This part joins the magnet ring of an outer-rotor motor to its shaft, at up to 1,800 rpm and 13.3 N·m, 4,000 a year. With the rear face of the rotor's 12 × 21 × 5 bearing as datum and forward positive, the hardened shaft, a sun gear (module 0.7, 20°, profile shift 0.42), ends in 11 spline teeth, its own turned down to Ø9.02, from −5 to 5 mm; a steel ring with a Ø105.5 bore starts at 2.5 mm, and the 42 magnets in it, 6.4 mm wide, start at 5 mm round a Ø100 stator. A fixed cover in front comes back to 0.5 mm within Ø52 and to 2.7 mm within Ø82, and the stator's end turns to 2.8 mm between Ø85 and Ø98; fixed bosses behind come up to 0.1 mm beyond Ø90, and a lead duct to −2.4 mm further in and −2.56 mm within Ø55, with two ears up to −0.8 mm between Ø60 and Ø71. At the rear a plastic pinion, 2.5 mm wide with a flatted Ø11 bore, and a 6 × 2 magnet end at −12 mm, through a Ø21.5 opening.

Fixed pieces lie close on both sides, so the disc is a stepped web, 2 mm thick and 1.4 mm beyond Ø90, that keeps at least 0.5 mm from them. It is 7075-T6, turned, with six windows milled out to save mass; the spokes between them are 8 mm wide.

The spline is broached. At peak its flanks bear 13.3/0.0041 = 3.2 kN on 11 × 10 × 0.85 mm², about 35 MPa. Behind it is a Ø9.4 room for the broach's chips.

The bearing sits on a nose with only 1.5 mm of wall over the spline. Pressing in the shaft widens it, so it is made Ø11.96 and bonded, and the bearing keeps its clearance.

The rim is Ø105.59, a 0.09 mm press in the steel ring. Its edge is cut into 42 slots, 6.5 mm wide, which space the magnets and take about 6 N from each. A Ø15 hub reaches back to a flatted pinion seat and a pocket for the encoder magnet. The seat has a diamond knurl of 0.5 mm pitch, Ø11.08 over its crests: on a smooth one the plastic pinion could work loose as its 0.08 mm press relaxes, while the crests bite into its bore. The model shows the knurl as a plain cylinder of that size.

The model, in FreeCAD:

```python
"""Rotor disc; its origin is on the axis, 2 mm behind the rear face of the bearing, with +Z forward."""

import math
import FreeCAD as App
import Part
from FreeCAD import Vector

HEAVY_PRESS = 0.09  # the rim is this much larger than the bore of the steel ring
GLUE = 0.05
RETAINING = 0.025
BREAK = 0.3
LEAD_IN = 0.5
TAIL_BORE = 12
TAIL_W = 5
PLATE_RIM = 5
HUB_COLLAR_DEPTH = 10
LARGE_FILLET = 5.2
RUNNING_GAP = 0.5  # from the bearing's outer ring to the disc behind it
DRUM_H = 33.5
PAD_H = 2.5
NECK_H = 7.7
COVER_H = 5.8
MODULE = 0.7
PRESSURE_ANGLE = 20
SUN_TEETH = 11
SUN_SHIFT = 0.42
SPLINE_D, SPLINE_BORE, SPLINE_L, CHIP_ROOM = 9, 7.3, 10, 2.5  # the sun's teeth run on, shortened, as the rotor's spline
STATOR_D = 100
STACK = 17
POLES, AIR_GAP, MAGNET_W, MAGNET_T = 42, 0.55, 6.4, 2.2
ROTOR_D, ROTOR_SPIGOT = 109, 2.5
ROTOR_BORE = STATOR_D + 2 * (AIR_GAP + MAGNET_T)
DISC_T, DISC_H, DISC_RIM_BORE, DISC_COLLAR_D, DISC_WELL_D = 2, 7, 102, 14.4, 27
DISC_STEP_D, DISC_STEP, DISC_EDGE_D, DISC_EDGE = 53.4, 2.1, 90, 2.7  # the disc rises over the lead duct and the rear bosses
DISC_HUB_D, DISC_CONE_D, DISC_CONE_H = 15, 42, 2.5
DISC_SWELL = 0.015  # the pressed-in sun widens the disc's nose, which is made this much smaller and bonded into its bearing
COMB_H, COMB_GAP = 1.5, MAGNET_W + 2 * GLUE  # fingers that space the magnets and take their torque
SPOKES, SPOKE_W, WINDOW_ID, WINDOW_OD = 6, 8, 36, 88
ENC_W = 2.5
PINION_BORE = 11
FLAT_DEPTH = 0.5
PLASTIC_PRESS = 0.08  # the pinion's seat is this much larger than its bore, over the crests of a diamond knurl of 0.5 pitch, not modelled
ENC_GAP = 0.5
ENC_MAGNET_D, ENC_MAGNET_T, VENT_D = 6, 2, 4
Z_DRUM = COVER_H + NECK_H
Z_LAND = Z_DRUM + DRUM_H + PLATE_RIM
Z_STACK = Z_LAND - HUB_COLLAR_DEPTH - STACK
Z_DISC = Z_STACK - DISC_H
Z_TAIL = Z_DISC + DISC_T
Z_SUN = Z_TAIL + TAIL_W - SPLINE_L
Z_PAD = Z_DRUM - PAD_H
Z_ENC = Z_PAD - ENC_GAP - ENC_W
ORIGIN, AXIS = Vector(0, 0, 0), Vector(0, 0, 1)


def polar(radius, angle):
    return Vector(radius * math.cos(math.radians(angle)), radius * math.sin(math.radians(angle)), 0)


def chamfered(*corners):
    """Points of a half section from its corners, (diameter, z) or (diameter, z, chamfer)."""
    spots, points = [Vector(corner[0] / 2, 0, corner[1]) for corner in corners], []
    for k, (corner, spot) in enumerate(zip(corners, spots)):
        neighbours = spots[k - 1], spots[(k + 1) % len(spots)]
        points += [spot + (other - spot).normalize() * corner[2] for other in neighbours] if len(corner) > 2 else [spot]
    return points


def half_section(points):
    return Part.Face(Part.makePolygon(points + points[:1]))


def flank(module, teeth, shift, thinning, from_d, to_d, steps=4):
    """An involute flank as (radius, degrees from the middle of the tooth)."""
    alpha = math.radians(PRESSURE_ANGLE)
    base = module * teeth * math.cos(alpha)
    half = (math.pi / 2 + 2 * shift * math.tan(alpha) - thinning / module) / teeth + math.tan(alpha) - alpha
    first, last = (math.sqrt(max(d / base, 1) ** 2 - 1) for d in (from_d, to_d))
    rolls = [first + (last - first) * k / steps for k in range(steps + 1)]
    return [(base / 2 * math.hypot(1, roll), math.degrees(half - roll + math.atan(roll))) for roll in rolls]


def tooth_space(side, root_d, middle):
    """One space of an inner gear as three runs of three points: flank, root, flank."""
    outward, inward = [polar(r, middle - angle) for r, angle in side], [polar(r, middle + angle) for r, angle in reversed(side)]
    return outward, [outward[-1], polar(root_d / 2, middle), inward[0]], inward


def inner_teeth(side, root_d, teeth):
    """The hollow of an inner gear with round roots and a space on +X."""
    step = 360 / teeth
    spaces = [tooth_space(side, root_d, k * step) for k in range(teeth)]
    edges = []
    for k, runs in enumerate(spaces):
        following = spaces[(k + 1) % teeth]
        edges += [Part.Arc(*run).toShape() for run in runs]
        edges.append(Part.LineSegment(runs[-1][-1], following[0][0]).toShape())
    return Part.Face(Part.Wire(edges))


SPLINE_FORM = flank(MODULE, SUN_TEETH, SUN_SHIFT, 0, SPLINE_BORE, SPLINE_D, 2), SPLINE_D, SUN_TEETH
DISC_END, SPLINE_Z, DISC_NOSE_Z = Z_ENC - Z_DISC, Z_SUN - Z_DISC, DISC_T + TAIL_W
DISC_NOSE_D, CHIP_ROOM_D = TAIL_BORE - RETAINING - DISC_SWELL, SPLINE_D + 0.4
DISC_SECTION = chamfered(
    (DISC_RIM_BORE, DISC_H + COMB_H), (ROTOR_BORE + HEAVY_PRESS, DISC_H + COMB_H, LEAD_IN), (ROTOR_BORE + HEAVY_PRESS, DISC_H - ROTOR_SPIGOT),
    (ROTOR_D - 1, DISC_H - ROTOR_SPIGOT), (ROTOR_D - 1, DISC_EDGE, BREAK), (DISC_EDGE_D, DISC_EDGE), (DISC_EDGE_D - 1, DISC_STEP),
    (DISC_STEP_D + 1.6 + 2 * DISC_STEP, DISC_STEP), (DISC_STEP_D + 1.6, 0), (DISC_CONE_D, 0), (DISC_HUB_D, -DISC_CONE_H),
    (DISC_HUB_D, DISC_END + ENC_W, LEAD_IN), (PINION_BORE + PLASTIC_PRESS, DISC_END + ENC_W),
    (PINION_BORE + PLASTIC_PRESS, DISC_END, BREAK), (ENC_MAGNET_D + GLUE, DISC_END), (ENC_MAGNET_D + GLUE, DISC_END + ENC_MAGNET_T),
    (VENT_D, DISC_END + ENC_MAGNET_T), (VENT_D, SPLINE_Z - CHIP_ROOM), (CHIP_ROOM_D, SPLINE_Z - CHIP_ROOM),
    (CHIP_ROOM_D, SPLINE_Z), (SPLINE_BORE - 0.2, SPLINE_Z), (SPLINE_BORE - 0.2, DISC_NOSE_Z, BREAK),
    (DISC_NOSE_D, DISC_NOSE_Z, BREAK), (DISC_NOSE_D, DISC_T), (DISC_COLLAR_D, DISC_T), (DISC_COLLAR_D, DISC_T - RUNNING_GAP),
    (DISC_WELL_D, DISC_T - RUNNING_GAP), (DISC_WELL_D, DISC_T), (DISC_STEP_D, DISC_T), (DISC_STEP_D, DISC_STEP + DISC_T),
    (DISC_RIM_BORE, DISC_STEP + DISC_T))


def disc_window():
    """The opening between two spokes."""
    half = 180 / SPOKES
    inner, outer = WINDOW_ID / 2, WINDOW_OD / 2

    def corner(radius, reach, facing):
        """A rounded corner as three points, from the arc of the window to the spoke."""
        angle = half - math.degrees(math.asin((SPOKE_W / 2 + LARGE_FILLET) / reach))
        centre = polar(reach, angle)
        to_arc, to_spoke = angle + facing, half + 90
        return [polar(radius, angle), centre + polar(LARGE_FILLET, (to_arc + to_spoke) / 2), centre + polar(LARGE_FILLET, to_spoke)]

    left = corner(inner, inner + LARGE_FILLET, 180) + corner(outer, outer - LARGE_FILLET, 0)[::-1]
    right = [Vector(point.x, -point.y, 0) for point in reversed(left)]
    edges = []
    for side, radius, following in ((left, outer, right), (right, inner, left)):
        edges += [Part.Arc(*side[:3]).toShape(), Part.LineSegment(side[2], side[3]).toShape(), Part.Arc(*side[3:]).toShape(),
                  Part.Arc(side[-1], Vector(radius, 0, 0), following[0]).toShape()]
    return Part.Face(Part.Wire(edges))


def flat_x(bore):
    """Distance from the axis to the flat on the seat of an encoder gear."""
    return (bore + PLASTIC_PRESS) / 2 - FLAT_DEPTH


disc = half_section(DISC_SECTION).revolve(ORIGIN, AXIS, 360)

window = disc_window().translated(Vector(0, 0, -DISC_H)).extrude(Vector(0, 0, 2 * DISC_H))
disc = disc.cut([window.rotated(ORIGIN, AXIS, k * 360 / SPOKES) for k in range(SPOKES)])

gap = Part.makeBox(COMB_GAP, COMB_GAP, COMB_H, Vector((ROTOR_BORE - COMB_GAP) / 2, -COMB_GAP / 2, DISC_H))
disc = disc.cut([gap.rotated(ORIGIN, AXIS, k * 360 / POLES) for k in range(POLES)])

disc = disc.cut(Part.makeBox(2 * FLAT_DEPTH, PINION_BORE, ENC_W, Vector(flat_x(PINION_BORE), -PINION_BORE / 2, DISC_END)))

# The spline is centred on the sun's tips, and ends in a room for the broach's chips
spline = inner_teeth(*SPLINE_FORM).translated(Vector(0, 0, SPLINE_Z)).extrude(Vector(0, 0, SPLINE_L))
disc = disc.cut(spline)

result = disc.removeSplitter()
Part.show(result)
```
